- Job: hide the bare aluminium plate, and part of a cable slot, at the bottom of the hollow in which a robot hand's thumb swings.
- Datum: X from the wrist face, Y from the hand's centre line, both on the flat plate.
- Thumb bracket: its front face is at X 69.6.
- Plate's outer edge: Y 37.3 at X 70, rising to Y 38.4 at X 92.
- Palm cover: its wall runs from X 94.6 at Y 20.8 to X 98.1 at Y 38.2. A step in it fills everything beyond X 83.2 and below Y 20.6. Its inner wall is at Y 10, but at the plate it is cut away from X 45 to 82.4, for a servo and a cable.
- Cable slot in the plate: X 70.3 to 89, Y 8.2 to 16. A 2.3 mm lead comes out at about X 76 and must stay free.
- Also in the plate: a motor's opening from X 85 on, up to about Y 24; two screw heads of a finger servo's mount at X 77.9, Y 19.3 and Y 34.5, sunk 0.1 mm; and a tapped hole at X 71.5, Y 35.4, whose screw ends 1 mm inside.
- Load: none but the touch of a moving cable. Dry indoor use.
- 1,000 a year.

This piece carries nothing, so it can be a flat patch of 0.5 mm self-adhesive ABS sheet. A laser cuts the outline without a tool, which suits 1,000 a year, and the adhesive saves screws in a place where the thumb moves. The adhesive is on the face at z 0.5, so the sheet lies with its backing paper up, where the laser can also slit the paper, and the outline is cut as drawn. The patch hides two screws of a finger servo's mount: it goes on once they are tight, and whoever must reach them later peels it off and fits a new one.

The outline follows the neighbours. It starts at X 70, 0.4 mm in front of the bracket, and stays just inside the plate's outer edge. Toward the cover's sloping wall I leave about 1.3 mm, and 0.2 mm at the step.

Along the cable slot the inner edge stays at Y 16.5 as far as X 78.5, so the lead comes out freely. From there to X 83 a tongue reaches in to Y 10.6 and covers that stretch of the slot except its last 2.4 mm, which stay open because the inner wall is cut away there as far as X 82.4. With all its backing paper off, the patch has bare adhesive for 5.4 mm over the slot, where it can catch the lead, and for 3.2 mm over the motor's opening. So the laser slits the paper, at a power that leaves the ABS whole, 0.5 mm outside both openings: at Y 16.5 across the tongue, and at X 84.5 and Y 24.5 round the motor's opening. Only the large piece of paper is peeled off. The two small ones stay on over the openings, with their slit edges held against the plate. Corners have radii of 1 mm, and 2 mm at the inside corner by the step.

The model, in CadQuery:

```python
"""Palm liner. Covers the plate and a lead in the thumb's hollow.

X and Y are the brief's. Z points into the plate: the face at z = 0.5 is glued to it, and the face at z = 0 is seen.
The backing paper alone is slit from (77.5, 16.5) to (83, 16.5), and from (84.5, 20.7) by (84.5, 24.5) to (94.1, 24.5).
Its two small pieces stay on, over the cable slot and the motor's opening.
"""

import cadquery as cq

LINER_T, LINER_EDGE = 0.5, [(70, 16.5, 1), (78.5, 16.5, 1), (78.5, 10.6, 1), (83, 10.6, 1), (83, 20.8, 2), (93.3, 20.8, 1), (96.8, 38.2, 1), (70, 37.2, 1)]

piece = cq.Workplane("XY").polyline([(x, y) for x, y, _ in LINER_EDGE]).close().extrude(LINER_T)
for x, y, r in LINER_EDGE:
    piece = piece.edges(cq.selectors.NearestToPointSelector((x, y, LINER_T / 2))).fillet(r)

result = piece
```
